The battery box of an outdoor rover must keep out dust and rain, and this part seals its lid. The box's rim is flat, 206 × 152 mm outside with 14 mm corner radii, and its wall is 3 mm thick. Two latches pull the lid down with up to 200 N each, and when shut the lid's flat underside stands 2 mm above the rim. The nut of a socket hangs 3 mm below that underside. It is 19 mm across flats, and its centre lies 62 mm from the box's middle toward one long side and 50 mm off the middle along that side.

The seal stays on the box when the lid comes off. A battery of 135 × 112 mm and a strap 172 mm long pass through the opening, so leave them room. Printed parts vary by a few tenths, and the seal has to take that up. We need three a year.

The gap is 2 mm and the printed faces aren't quite flat, so the seal must be soft and start well over size. I use closed-cell EPDM foam, 3 mm thick when free. Shut, it is squeezed by a third, so a few tenths of error still leave it pressed everywhere. Open-cell foam would soak up rain.

The latches have force to spare. Over a 3 mm rim about 680 mm long, 400 N gives 0.2 MPa.

It is one closed ring cut from flat sheet, with no joint to leak. Outside it follows the rim, 206 × 152 mm with 14 mm corners. The band is 5 mm wide, since a 3 mm strip of foam is floppy to handle and hard to glue straight. The extra 2 mm hangs inward and leaves an opening of 196 × 142 mm for battery and strap.

A band 5 mm wide all round doesn't clear the socket's nut. The nut reaches 71.5 to 73 mm from the middle, depending on how it is turned, and such a band begins at 71 mm, so the shut lid pushes the nut up to 2 mm into the overhang and drags at the glue. The ring's inner edge is therefore cut back by 2 mm, flush with the wall, over a length of 30 mm centred on the nut. The 3 mm of foam on the rim stays whole and seals there. The ring must be glued on with this notch at the nut. The nut must also be tightened with a flat toward that wall. It dips 1 mm below the rim, and a corner at 73 mm would catch the wall's inner edge, while a flat stays 1.5 mm clear.

The model, in FreeCAD:

```python
"""Lid gasket."""

import FreeCAD as App
import Part
from FreeCAD import Vector

FRONT_BOX_HIGH = (206, 152)
FRONT_BOX_CORNER = 14
GASKET_FREE = 3
GASKET_W = 5
BOX_WALL = 3
NUT_NOTCH = (-50, 30)  # its middle along the side, and its length


def rounded(size, radius, height, grow=0):
    length = size[0] + 2 * grow
    width = size[1] + 2 * grow
    box = Part.makeBox(length, width, height, Vector(-length / 2, -width / 2, 0))
    corners = [e for e in box.Edges if e.BoundBox.ZLength > height / 2]
    return box.makeFillet(radius + grow, corners)


gasket = rounded(FRONT_BOX_HIGH, FRONT_BOX_CORNER, GASKET_FREE)
gasket = gasket.cut(rounded(FRONT_BOX_HIGH, FRONT_BOX_CORNER, GASKET_FREE, grow=-GASKET_W))
notch = Part.makeBox(
    NUT_NOTCH[1],
    GASKET_W,
    GASKET_FREE,
    Vector(NUT_NOTCH[0] - NUT_NOTCH[1] / 2, FRONT_BOX_HIGH[1] / 2 - BOX_WALL - GASKET_W, 0),
)  # flush with the wall, clear of the socket's nut
gasket = gasket.cut(notch)

result = gasket.removeSplitter()
Part.show(result)
```
